Breakers in a distribution board show only their handles; this part closes the rest of one row. It sits in the front cover and must not come out from the front.

Datum: middle of the row on the cover's ledge, z outward. The ledge's rebate is 296.5 wide and 2 deep with 5 mm corners, and the next row's panel follows at 150 pitch. The opening inside is 290 x 144. At its sides the cover has ribs with inner faces at x ±145, running back to z −15.75.

The devices follow DIN 43880: up to 14 modules of 18 mm, noses 45 high, shoulders at z −20. Eight modules are open on delivery. The others are opened on site in half modules, without cutting tools.

A finger may press anywhere with 50 N, also when the row is empty. Flame-retardant, insulating, 60,000 a year.

An ABS V0 moulding can carry clips, window and break-out blanks in one piece.

The flange, 296 x 149.75 x 2, lies in the rebate. From it the panel is dished 14 mm, so its back comes to z −14 and the noses stand through. The window is 46 high and spans 253. Eight modules are open; twelve half-module blanks close the rest, each hung on a 0.6 web that snaps.

Four clips, 20 wide, spring out behind the side ribs and hold by about 1.1 mm. Each bends 1.25 mm over 16 mm: 1.5 x 1.6 x 1.25 / 16² = 1.2% strain, and about 10 N. They can be reached only from behind.

Two ribs, 5 high, run behind each long edge of the window and end 1 mm before the devices' shoulders, which leaves no room for deeper ones. In an empty row 50 N may still sink the edge about 6 mm; this is an estimate to be tested.

CAD program (CadQuery, mm):

```python
"""Row panel."""

import cadquery as cq

WALL, THIN, RIB, WEB = 2, 1.6, 1.2, 0.6  # wall thicknesses
DRAFT, FINE_DRAFT, PLAY = 1, 0.5, 0.25
SCORE = 1
RIM_W = 360
LEDGE_Z = -16
ROW_PITCH = 150
EDGE_R = 0.8
DEEP_SKIRT_Z = LEDGE_Z + PLAY
PANEL_W, PANEL_R, LAP = 296, 5, 3
RECESS, RECESS_FLOOR, RECESS_Z = (270, 138, 10), (264, 119, 8), -12  # width, height, corner radius
MODULE, OPEN_MODULES, ROW_MODULES, WINDOW_H, SCORE_FLANK = 18, 8, 14, 46, 12
TAB_L, TAB_T, TAB_Z = 14, 3.5, 4.5
CLIP_Y, CLIP_W, CLIP_REACH = 45, 20, 1.5
WINDOW_RIBS_Y, WINDOW_RIB_H = (25.5, 30.5), 5  # they end 1 before the devices' shoulders
CLIP_X, CLIP_Z = PANEL_W / 2 - LAP - PLAY, DEEP_SKIRT_Z - PLAY


def row(count, pitch, y):
    return [(pitch * (i - (count - 1) / 2), y) for i in range(count)]


def rounded(w, h, r):
    return cq.Sketch().rect(w, h).vertices().fillet(r)


def pad(w, h, z0, z1, at=((0, 0),), draft=DRAFT):
    """Blocks, w x h at z0, that narrow by the draft toward z1."""
    base = cq.Plane(origin=(0, 0, z0), xDir=(1, 0, 0), normal=(0, 0, z1 - z0))
    return cq.Workplane(base).pushPoints(list(at)).rect(w, h).extrude(abs(z1 - z0), taper=draft)


def dish(more):
    """The panel's recess, solid, grown by more."""
    sections = [
        rounded(w + 2 * more, h + 2 * more, r + more).moved(cq.Location((0, 0, z)))
        for (w, h, r), z in ((RECESS, WALL - more / 2), (RECESS_FLOOR, RECESS_Z - more))
    ]
    return cq.Workplane("XY").placeSketch(*sections).loft(ruled=True)


row_w, web_z, tip = ROW_MODULES * MODULE, RECESS_Z - WALL + WEB, CLIP_Z - 3 * CLIP_REACH

# Four clips that can be freed only from behind, once the cover is unscrewed
clip_profile = (
    cq.Workplane("XZ")
    .polyline([
        (CLIP_X, 0), (CLIP_X - THIN, 0), (CLIP_X - RIB, tip), (CLIP_X, tip), (CLIP_X + CLIP_REACH, CLIP_Z - WEB),
        (CLIP_X + CLIP_REACH, CLIP_Z), (CLIP_X, CLIP_Z),
    ])
    .close()
    .extrude(ROW_PITCH, both=True)
    .mirror("YZ", union=True)
)
clips = pad(RIM_W, CLIP_W, 0, tip, [(0, CLIP_Y), (0, -CLIP_Y)]).intersect(clip_profile)

tray = (
    cq.Workplane("XY")
    .placeSketch(rounded(PANEL_W, ROW_PITCH - PLAY, PANEL_R))
    .extrude(WALL, taper=DRAFT)
    .edges(">Z")
    .fillet(EDGE_R)
    .union(dish(WALL))
    .cut(dish(0))
)
recess_rim = tray.faces(">Z").val().innerWires()[0].Edges()
recess_floor = [e for e in tray.edges().vals() if abs(e.Center().z - RECESS_Z) < 0.1]
tray = tray.newObject(recess_rim + recess_floor).fillet(THIN)

# A rigid tab on each side to hold it by
tabs = (
    cq.Workplane("XY", origin=((PANEL_W - TAB_T) / 2 - PLAY, 0, WALL - EDGE_R))
    .placeSketch(rounded(TAB_T, TAB_L, RIB))
    .extrude(TAB_Z - WALL + EDGE_R, taper=DRAFT)
    .mirror("YZ", union=True)
)
panel = tray.union(clips).union(tabs).edges(">Z").fillet(EDGE_R)

# Window, and half-module blanks that break out along their scores
panel = (
    panel.cut(pad(row_w + SCORE, WINDOW_H, RECESS_Z, web_z, draft=0))
    .union(pad(MODULE / 2 - SCORE, WINDOW_H - 2 * SCORE, web_z, RECESS_Z, row(2 * ROW_MODULES, MODULE / 2, 0), draft=SCORE_FLANK))
    .cut(pad(OPEN_MODULES * MODULE + SCORE, WINDOW_H, RECESS_Z, RECESS_Z - WALL, draft=0))
)

# Two ribs behind each long edge keep the window from spreading under a push
ribs = [(0, way * y) for y in WINDOW_RIBS_Y for way in (1, -1)]
panel = panel.union(pad(row_w + 2 * LAP, RIB, RECESS_Z - WALL, RECESS_Z - WALL - WINDOW_RIB_H, ribs, draft=FINE_DRAFT))

result = panel
```
